- Closes the opening where three motor leads pass under a small plastic cap on a drone's motor pod, against rain and dust.
- Datum: the motor's axis; x positive toward the lamp end of the pod, z up from the flat metal lid that the leads lie on.
- Leads: 4 mm in diameter, side by side along x, at y = −6, 0 and 6, touching the lid.
- Cap: its front wall stands from x = −62.3 to −60.5. Its mouth will be cut to fit the seal.
- Behind it, a plug begins at x = −63.5.
- Ahead, the motor's bell spins: radius 52 mm, lower edge at z = 5. It must never touch.
- Cap screws with 5.7 mm heads at x = −57, y = ±17.
- Warm leads, vibration, −20 °C in winter.
- It is bonded to the lid. 600 a year.

Something soft has to fill the gaps between three round leads and a flat lid, stay soft in frost and bear the leads' heat. Silicone does all three. It is pressed in a hot mould, a cheap tool for so small a piece.

The seal is an arch, 22 mm wide at its foot and 6.5 high, that sits astride the leads. Three open grooves, 4 mm wide and high with round tops, let it drop over leads that already have their plug on; closed holes would have to be threaded first. The sides lean in by 10°, so the cap slides down over it and finds its place.

It runs from x = −63 to −53: just clear of the plug, through the cap's wall, and 1 mm short of the bell. Toward the bell its top slopes down to 4.9 mm, below the spinning edge, and 0.9 mm of rubber still covers the leads. Grooves and leads are the same size, so the seal alone doesn't squeeze the leads, but the grooves' straight sides leave two corners open under each: six channels of 2 × 2 − π = 0.86 mm², right through to the plug. Bond it with neutral-curing silicone sealant. A bead along both sides of each lead, laid before the seal goes down, fills these corners; wipe off what comes out toward plug and bell. The cap isn't bonded, and a mouth of the seal's own size wouldn't press on it, so the cap's designer is asked to cut the mouth 0.3 mm smaller than the seal all round. This squeezes the 2.5 mm of rubber over the leads by 12%, and so presses it lightly onto them. Tightness rests on both sealant and mouth, and needs a spray test.

The model, in CadQuery:

```python
"""Phase seal. Lies astride the three phase leads, in the mouth of the terminal cap."""

import math

import cadquery as cq

PHASE_PITCH = 6
PHASE_D = 4
PHASE_WAY_W = 22
PHASE_SEAL_X, PHASE_SEAL_H = (-63, -53), 6.5


def phase_seal_form():
    """The seal without its grooves: an arch that falls toward the motor."""
    x0, x1 = PHASE_SEAL_X
    foot = PHASE_WAY_W / 2
    top = foot - PHASE_SEAL_H / math.tan(math.radians(80))
    arch = (
        cq.Workplane("YZ", origin=(x0, 0, 0))
        .polyline([(-foot, 0), (foot, 0), (top, PHASE_SEAL_H), (-top, PHASE_SEAL_H)])
        .close()
        .extrude(x1 - x0)
        .edges("|X and >Z")
        .fillet(2)
    )
    low = PHASE_D + 0.9
    side = (
        cq.Workplane("XZ")
        .polyline([(x0, 0), (x1, 0), (x1, low), (x0, low + (x1 - x0) / 4)])
        .close()
        .extrude(PHASE_WAY_W, both=True)
    )
    return arch.intersect(side)


form = phase_seal_form()
grooves = (
    cq.Workplane("YZ", origin=(PHASE_SEAL_X[0], 0, 0))
    .rarray(PHASE_PITCH, 1, 3, 1)
    .slot2D(2 * PHASE_D, PHASE_D, 90)  # straight sides drop over the leads; sealant fills the corners under them
    .extrude(PHASE_SEAL_X[1] - PHASE_SEAL_X[0])
)
seal = form.cut(grooves)

result = seal
```
